Electrics and the brackets of two gas struts sit on the front of a cabinet 1,460 wide that leans back 7°, and stand out up to 63 mm. Design the main sheet of the lift-up cover over them. Separate end plates close its sides; each has a 20 mm lip along the back.

Datum: the cabinet's top front edge, at mid-width.
- Hinges: M5 screws on the level top, 16.75 ahead of the edge, 667 and 697 either side. Their nuts sit in 2 mm plates welded inside the cover.
- Control panel: centred 226 down the slope. Its display (70 x 56) sits 37 left and its key field (57 x 59) 43 right. Six 6.1 mm bosses pass at 79 left, 6.5 right and 79 right, 33 above and below.
- A fixed sheet behind ends 418 down; the cover must lap it.
- Shut, the cover rests 1.5 off the cabinet.

It is lifted by its lower edge. Each hinge passes about 200 N. Wiped with ethanol; 600 a year.

A folded tray in 1.2 mm DC01, laser cut, bent and powder coated, suits 600 a year and needs no tool of its own. It stands 70 mm off the cabinet, so its inside clears the brackets by 70 - 1.2 - 63 = 5.8 mm. The top fold is 97° inside, which keeps the hinge face level while the front follows the slope.

The front runs 433 down and ends in a bevel, 40 along and 30 deep. A 25 mm lip turned in at the bottom laps the fixed sheet by 10 mm and gives the fingers a smooth edge. It is 1,416 long, so it clears the end plates' lips by 2 mm.

Display and keys get separate openings, 73 x 62 and 60 x 62, with a 13.5 mm bar between them to keep the face stiff. The bosses have 6.6 mm holes. The hinge screws only pass through, in 5.5 mm holes, as this sheet is too thin to hold their thread.

CAD program (CadQuery, mm):

```python
"""Cover, drawn with the cabinet's front laid flat: the origin is the datum, y runs up the slope and z out of it."""

import cadquery as cq
from math import cos, radians, sin, tan

WIDTH = 1460
SLOPE = 7  # of the front, degrees
T, R = 1.2, 1.2  # sheet and inner bend radius
COVER_D, COVER_L, BEVEL_L, BEVEL_D, SEAM = 70, 433, 40, 30, 1.5
FINGER_LIP = 25  # turned in at the cover's lower edge, where it laps the fixed sheet
HINGE_X = 682
LEAF_HOLES = (15, 16)
SCREEN_X = -37
KEY_X = 43
BOSSES = [(x, y) for x in (-79, 6.5, 79) for y in (-33, 33)]
CLEAR = {3: 3.4, 4: 4.5, 5: 5.5, 6: 6.6, 8: 9, 12: 13}  # holes for screws,
SIDES = (1, -1)  # right, left

# on the cover's hinged wall, which is level in use: y back toward the cabinet, z up out of the wall
HINGE_WALL = cq.Workplane(
    cq.Plane(origin=(0, 0, 0), xDir=(1, 0, 0), normal=(0, cos(radians(SLOPE)), sin(radians(SLOPE))))
)
HINGE_SCREWS = [
    (side * HINGE_X + s * LEAF_HOLES[0], -SEAM / 2 - LEAF_HOLES[1]) for side in SIDES for s in SIDES
]
PANEL = cq.Workplane("XY", origin=(0, -226, COVER_D))  # on the cover


def cutout(x, length, width, r=3, depth=4):
    return PANEL.pushPoints([(x, 0)]).box(length, width, 2 * depth).edges("|Z").fillet(r)


def beside(points, d):
    """The line through the points, moved d to its left."""
    p = [cq.Vector(*q) for q in points]
    along = [(b - a).normalized() for a, b in zip(p, p[1:])]
    left = [cq.Vector(-v.y, v.x) for v in along]
    moved = [q + (u + v) * (d / (1 + u.dot(v))) for q, u, v in zip(p, left[:1] + left, left + left[-1:])]
    return [(q.x, q.y) for q in moved]


def folded(points, length, t=T, r=R):
    """A sheet bent along the points, with the metal on their left."""
    inner = beside(points, t)
    sheet = (
        cq.Workplane("YZ", origin=(-length / 2, 0, 0))
        .polyline(points + inner[::-1])
        .close()
        .extrude(length)
    )
    for bends, radius in ((points[1:-1], r + t), (inner[1:-1], r)):
        for y, z in bends:
            sheet = sheet.edges(cq.selectors.NearestToPointSelector((0, y, z))).fillet(radius)
    return sheet


COVER_PATH = [
    (-SEAM * tan(radians(SLOPE)), SEAM),
    (-COVER_D * tan(radians(SLOPE)), COVER_D),
    (BEVEL_L - COVER_L, COVER_D),
    (-COVER_L, COVER_D - BEVEL_D),
    (-COVER_L, SEAM + T + R),
]

cover = (
    folded(COVER_PATH, WIDTH)
    .union(folded([(-COVER_L, 10), (-COVER_L, SEAM), (FINGER_LIP - COVER_L, SEAM)], WIDTH - 44))
    .cut(cutout(SCREEN_X, 73, 62))
    .cut(cutout(KEY_X, 60, 62))
)
cover = cover.copyWorkplane(PANEL).pushPoints(BOSSES).hole(6.6, 4)
cover = cover.copyWorkplane(HINGE_WALL).pushPoints(HINGE_SCREWS).hole(CLEAR[5], 4)

result = cover
```
